On a drone's front arms, a tube runs into a square-shouldered motor pod. Hands, straps and bags catch on the step and on a screw head near it. A cover is wanted over the end of the tube.

- Tube: 22 mm outside, bare for 245 mm from the pod's neck.
- Pod's neck: flat end face, 24 mm wide and 28 mm high, centred on the tube.
- Screw: 12 mm from that face, on top of the tube; head 4.7 mm across and 1.4 mm high. It must stay in reach of a key.
- No load but handling; sun, rain and spray.
- Slips on along the tube before the pod does.
- 120 a year.

It carries nothing, so it should be light and need no tooling: a sleeve sintered in PA12. The bore is 22.2 mm, which slides along the tube and leaves room for glue.

At the pod the outside takes the neck's outline, 24 x 28 mm. A plain round end of 29 mm, just over the neck's height, covers only the middle of the step on top and below; the neck's corners still stand out, by 3.9 mm. At the sides, where the neck is only 24 mm wide, such a sleeve itself stands out by 2.5 mm. A strap can catch on both. The sleeve keeps the neck's outline for 22 mm, past the screw, and tapers from there to the far end. That leaves a wall of 0.9 mm at the sides and 2.9 mm over the screw, whose head stays sunk. The far end is round, 24.2 mm across with its sides flattened to 24, and leaves an edge of 1 mm at most, too low to catch a strap. The whole sleeve is 59 mm long.

A 6 mm hole lies over the screw, 12 mm from the pod's end. The wall there is 2.9 mm thick and the head stands 1.4 mm high, so the screw sits below the surface and a key still reaches it.

The model, in build123d:

```python
"""Arm fairing. Z runs along the tube from the sleeve's thin end to the pod's neck, at 59; Y points up.

NECK_X and TUBE_SCREW_X are measured from the motor's shaft.
"""

from build123d import *

FIT = 0.2  # on the diameter, in sintered nylon
TUBE_D = 22
NECK_X = -36
TUBE_SCREW_X = NECK_X - 12
NECK_W, POD_H = 24, 28  # the neck is as high as the pod
FAIRING = [(24.2, 0), (38, 40), (38, 59)]  # wider than the neck's corners, then cut to its outline
CUT = Mode.SUBTRACT
UP, DOWN, AHEAD, BACK, LEFT, RIGHT = (Vector(v) for v in ((0, 0, 1), (0, 0, -1), (1, 0, 0), (-1, 0, 0), (0, 1, 0), (0, -1, 0)))


def turn(outside, bore=0, plane=Plane.XY, mode=Mode.ADD):
    """Revolves an outline of (diameter, z) about the plane's normal; the bore is a diameter or a second outline."""
    inside = bore if isinstance(bore, list) else [(bore, outside[0][1]), (bore, outside[-1][1])]
    with BuildSketch(Plane(plane.origin, plane.x_dir, -plane.y_dir)) as half:
        Polygon(*[(d / 2, z) for d, z in outside + inside[::-1]], align=None)
    revolve(half.sketch, Axis(plane.origin, plane.z_dir), mode=mode)


def rod(d, at, along, length, mode=Mode.ADD):
    with BuildSketch(Plane(Vector(at), z_dir=along)) as section:
        Circle(d / 2)
    extrude(section.sketch, length, mode=mode)


with BuildPart() as fairing:
    turn(FAIRING, TUBE_D + FIT)
    Box(NECK_W, POD_H, 3 * FAIRING[-1][1], mode=Mode.INTERSECT)  # flush with the neck on all four sides
    rod(6, (0, 0, FAIRING[-1][1] + TUBE_SCREW_X - NECK_X), LEFT, TUBE_D, CUT)

result = fairing.part
```
